Each planet gear in a small reducer turns on a ball bearing held by a short pin. Three a unit make 36,000 a year.

Depths are from the top of the carrier that holds the pin:
- Carrier: sintered steel, hole 8 mm, 9.5 mm deep, with a 0.5 mm chamfer on top. It bears only a light press.
- Planet bearing: bore 8 mm, from 9.5 to 16.5 mm deep. It goes on from below by hand, must not come off, and may have a little end play.
- Peak side load 337 N at the bearing's middle, either way.
- Free room: 6 mm above the carrier; below, a spinning face lies 20.5 mm deep.
- The carrier goes in with pins and planets already fitted.
- Runs in grease.

The load is small: 337 N × 3.5 mm = 1.2 N m at the hole's mouth, and over 50 mm³ that is 24 MPa. Quantity and fits matter more, so the blank is cold-headed from 23MnB4, grooved, hardened, and ground on its two diameters.

The seat is 8.02 mm, only 0.02 mm tight, to spare the sintered hole. The journal below is 7.99 mm. It passes the hole untouched on the way in, and the bearing slides onto it.

Since the press is light, it doesn't have to hold the pin alone. An 11 mm head, 2.4 mm thick, stops it above. Below, a groove of 7.6 mm diameter at 16.7 mm takes a standard 8 mm circlip and leaves the bearing 0.2 to 0.3 mm of play. The shank ends at 18.7 mm, with 1.1 mm of metal beyond the groove.

The part in build123d (millimetres):

```python
"""Planet pin. Its origin is under the head; the shank points down, and its journal passes the carrier's hole untouched."""

from build123d import *

lead_in = 0.5  # chamfer on the head's upper edge
planet_bearing = (8, 22, 7, 12.5)  # 608-2Z
journal_play = 0.01
planet_z = 15.5
carrier_z = 23.5
carrier_t = 5
pin_head_d, pin_head_t, pin_tail, pin_chamfer = 11, 2.4, 1.1, 0.3
pin_hole_d, pin_press, pin_end_play = 8, 0.02, 0.2  # a light press that the sintered bosses bear; head and clip keep the pin in
clip_groove_d = 7.6
clip_groove_w = 0.9
carrier_boss_l = carrier_z - planet_z - planet_bearing[2] / 2
pin_seat_l = carrier_t + carrier_boss_l
pin_grip = pin_seat_l + planet_bearing[2] + pin_end_play
pin_l = pin_grip + clip_groove_w + pin_tail
ON_BASE = (Align.CENTER, Align.CENTER, Align.MIN)
HANGING = (Align.CENTER, Align.CENTER, Align.MAX)

journal_r = (planet_bearing[0] - journal_play) / 2
with BuildPart() as pin:
    Cylinder(pin_head_d / 2, pin_head_t, align=ON_BASE)
    Cylinder((pin_hole_d + pin_press) / 2, pin_seat_l - pin_chamfer, align=HANGING)
    Cylinder(journal_r, pin_l, align=HANGING)
    chamfer(pin.edges().filter_by(GeomType.CIRCLE).sort_by(Axis.Z)[-1], lead_in)
    chamfer(pin.edges().filter_by(GeomType.CIRCLE).sort_by(Axis.Z)[0], pin_chamfer)
    with BuildSketch(Plane.XZ), Locations((clip_groove_d / 2, -pin_grip)):
        Rectangle(journal_r, clip_groove_w, align=(Align.MIN, Align.MAX))
    revolve(axis=Axis.Z, mode=Mode.SUBTRACT)

result = pin.part
```
